We need the piece that joins a spring clip to the arm of a bench stand. The clip ends in a round barrel, 4.2 mm across, solid enough to be clamped over its last 7 mm. The user must be able to turn the clip all round, pull it out, and lock it with an M3 thumbscrew whose shank is 4.8 mm long.

On the other side the piece ends in a ball, gripped in seats of 5.4 mm spherical diameter between two plates 4.0 mm apart. The plates' rounded ends reach 5 mm from the ball's centre toward the clip, and need at least 8 degrees of lean. The barrel's end should sit 8.5 mm from the ball's centre.

Work of 0.5 N hangs at the clip's nose, 46 mm from the barrel's end. The ball slips at 0.23 N m at most. Two per stand: 200,000 a year.

A plain round cup does the job: the barrel stands in a blind bore and the thumbscrew presses it against the far wall. I turn it from 8.5 mm free-cutting steel, ball end first, then drill the bore from the other end. The screw's hole is drilled in a jig and tapped, and the piece is nickel plated.

The bore is 4.4 mm, so the 4.2 mm barrel turns freely, and 7 mm deep, which matches the solid part of the barrel. The screw enters 12 mm from the ball's centre, halfway down the bore, so it presses on the middle of that solid length.

The wall is 2.05 mm thick, enough for four M3 threads. The drill's 140 degree point ends 1.7 mm short of the neck's shoulder, so the floor stays sound.

The neck is 2.5 mm, which gives about 9 degrees of lean and carries at most about 150 MPa when the ball slips.

The model, in CadQuery:

```python
"""Socket."""

from math import atan2, cos, radians, sin, sqrt, tan
import cadquery as cq

BALL_D, NECK_D, NECK_L, NECK_R, EDGE = 5.4, 2.5, 6, 1, 0.4
SCREW_D = 3
SOCKET_D, SOCKET_END, SOCKET_SCREW_AT = 8.5, 15.5, 12
SOCKET_BORE, SOCKET_DEPTH, DRILL_POINT = 4.4, 7, 140

neck, blend_r = NECK_D / 2, NECK_D / 2 + NECK_R
blend_z = sqrt((BALL_D / 2 + NECK_R) ** 2 - blend_r**2)
blend_angle = atan2(blend_r, blend_z)
bore_end = SOCKET_END - SOCKET_DEPTH
drill_tip = bore_end - SOCKET_BORE / 2 / tan(radians(DRILL_POINT / 2))

# Half outline (r, z) from the ball's pole over its neck and the cup to the drill's point
socket = (
    cq.Workplane("XZ")
    .moveTo(0, -BALL_D / 2)
    .threePointArc(
        (BALL_D / 2, 0),
        (BALL_D / 2 * sin(blend_angle), BALL_D / 2 * cos(blend_angle)),
    )
    .tangentArcPoint((neck, blend_z), relative=False)
    .lineTo(neck, NECK_L - NECK_R)
    .tangentArcPoint((blend_r, NECK_L), relative=False)
    .lineTo(SOCKET_D / 2 - EDGE, NECK_L)
    .lineTo(SOCKET_D / 2, NECK_L + EDGE)
    .lineTo(SOCKET_D / 2, SOCKET_END - EDGE)
    .lineTo(SOCKET_D / 2 - EDGE, SOCKET_END)
    .lineTo(SOCKET_BORE / 2, SOCKET_END)
    .lineTo(SOCKET_BORE / 2, bore_end)
    .lineTo(0, drill_tip)
    .close()
    .revolve(360, (0, 0, 0), (0, 1, 0))
)

# Screw hole through the -Y wall only
screw_hole = (
    cq.Workplane("XZ", origin=(0, 0, SOCKET_SCREW_AT))
    .circle(SCREW_D / 2)
    .extrude(SOCKET_D)
)

result = socket.cut(screw_hole)
```
